- Lowest deck of a small two-wheel balancing robot; it ties both wheel drives together and carries everything above.
- Datum: plate centre, x forward, y along the axle.
- Above: four columns at (±25, ±47), each with an M3 stud 6 mm long and a nut 2.4 mm high underneath.
- Below: two motor brackets, 40 mm wide feet, M3 screws at x = ±15, y = ±39 and ±63; their outer faces stand at y = ±72.
- Centre: motor cables pass through a bought rubber grommet made for an 18 mm hole in a 3 mm panel.
- Pupils want a few spare M3 holes they can reach.
- Load: one wheel, at y = 96, pushes up with 78 N when someone leans on the robot. The wheels must stay upright.
- Room: the tyres' inner faces are at y = ±83, beside the plate.
- Classroom use, handled by children. 2,000 a year.

The plate is a beam between two overhung wheels. At the column row the moment is 78 N x 49 mm = 3.8 N m. An 82 mm wide plate, less two 3.4 mm holes and 3 mm thick, has a section modulus of 113 mm³, so it sees 34 N/mm². Aluminium 5052 carries that easily and is stiff enough to keep the wheels upright, where a plastic sheet would let them splay.

The grommet asks for 3 mm, and the studs agree: 3 plus a 2.4 mm nut uses 5.4 of their 6 mm. A length of 150 mm backs the brackets fully and leaves 8 mm to each tyre.

It is a flat laser-cut blank with no bends or threads. All sixteen screw holes are 3.4 mm, so M3 passes after coating. Four of them, at the corners, are the spare ones, clear of the bracket feet. The corners have a 5 mm radius, and the blank is tumbled before coating to take off sharp edges.

The model, in build123d:

```python
"""Base plate."""

from build123d import *

SIGNS = (-1, 1)
M3_CLEAR = 3.4
PLATE_X, PLATE_Y, PLATE_CORNER = 82, 150, 5
BASE_T = 3
CABLE_HOLE = 18
CORNER_HOLES = [(i * (PLATE_X / 2 - PLATE_CORNER), j * (PLATE_Y / 2 - PLATE_CORNER)) for i in SIGNS for j in SIGNS]
COLUMNS = [(i * 25, j * 47) for i in SIGNS for j in SIGNS]
FOOT_X, FOOT_YS = 15, (39, 63)
FOOT_HOLES = [(i * FOOT_X, j * y) for j in SIGNS for y in FOOT_YS for i in SIGNS]
BASE_HOLES = CORNER_HOLES + COLUMNS + FOOT_HOLES
thickness = BASE_T
holes = BASE_HOLES

with BuildPart() as plate:
    with BuildSketch():
        RectangleRounded(PLATE_X, PLATE_Y, PLATE_CORNER)
        Circle(CABLE_HOLE / 2, mode=Mode.SUBTRACT)
        with Locations(*holes):
            Circle(M3_CLEAR / 2, mode=Mode.SUBTRACT)
    extrude(amount=thickness)

result = plate.part
```
